- Brings the light of an LED deep inside a relay to its front face.
- Datum: floor of a pocket in the relay's guard, on the pocket's centre, z outward.
- Pocket: 6.9 × 3.9 mm with round ends, 1.2 mm deep, and closed by a cover once this part is in.
- Below it, a 5.3 × 2.3 mm hole leads inward.
- Above it, the cover's window is 5.2 × 2.2 mm, with the front face at z = 3.0.
- LED: 5.9 mm across, top at z = −15.5, centre offset (−0.2, 0.7). It must not be pressed.
- A live terminal lies 2.6 mm from the axis on the −y side, with its top at z = −11.6.
- No load beyond its own weight and cabinet vibration. It drops in from the front without tools.

Clear polycarbonate, moulded in a polished tool, gives the pipe its smooth light-carrying walls. The bar is an oblong of 4.9 × 1.9 mm, which passes both the hole and the window with at least 0.15 mm to spare a side.

A rim 0.8 mm wide and 1 mm thick rests on the pocket's floor. The cover closes 0.2 mm above it, so the pipe is held without glue or a snap. The mould parts and is gated at this rim, which keeps the gate mark off the two end faces where light enters and leaves.

The front end is flush at z = 3.0, with a 0.25 mm chamfer. The stem runs down to z = −12.3, tapering by 0.5° a side for release. It stops 3.2 mm above the LED and so cannot press on it. The price is some light lost across that gap. The stem also passes the terminal with more than 1.6 mm to spare.

The model, in CadQuery:

```python
"""Light pipe. z = 0 is the back of the rim, which is shut in between guard and cover."""

import cadquery as cq

SEAT_Z = 31
FRONT_Z = 32.8
DRAFT = 0.5
PLAY = 0.2
WINDOW_W = 4.9
WINDOW_L = 1.9
PIPE_RIM, PIPE_RIM_T, PIPE_Z = 0.8, 1, 17.5
POCKET_Z = SEAT_Z - PIPE_RIM_T - PLAY


def window(margin=0):
    """The indicator's oblong, with a margin all round."""
    return cq.Workplane("XY").slot2D(WINDOW_W + 2 * margin, WINDOW_L + 2 * margin)


pipe = window().extrude(FRONT_Z - POCKET_Z).faces(">Z").edges().chamfer(0.25)
# Rim, and stem down to the LED
pipe = pipe.union(window(PIPE_RIM).extrude(PIPE_RIM_T))
pipe = pipe.union(window().extrude(PIPE_Z - POCKET_Z, taper=DRAFT))

result = pipe
```
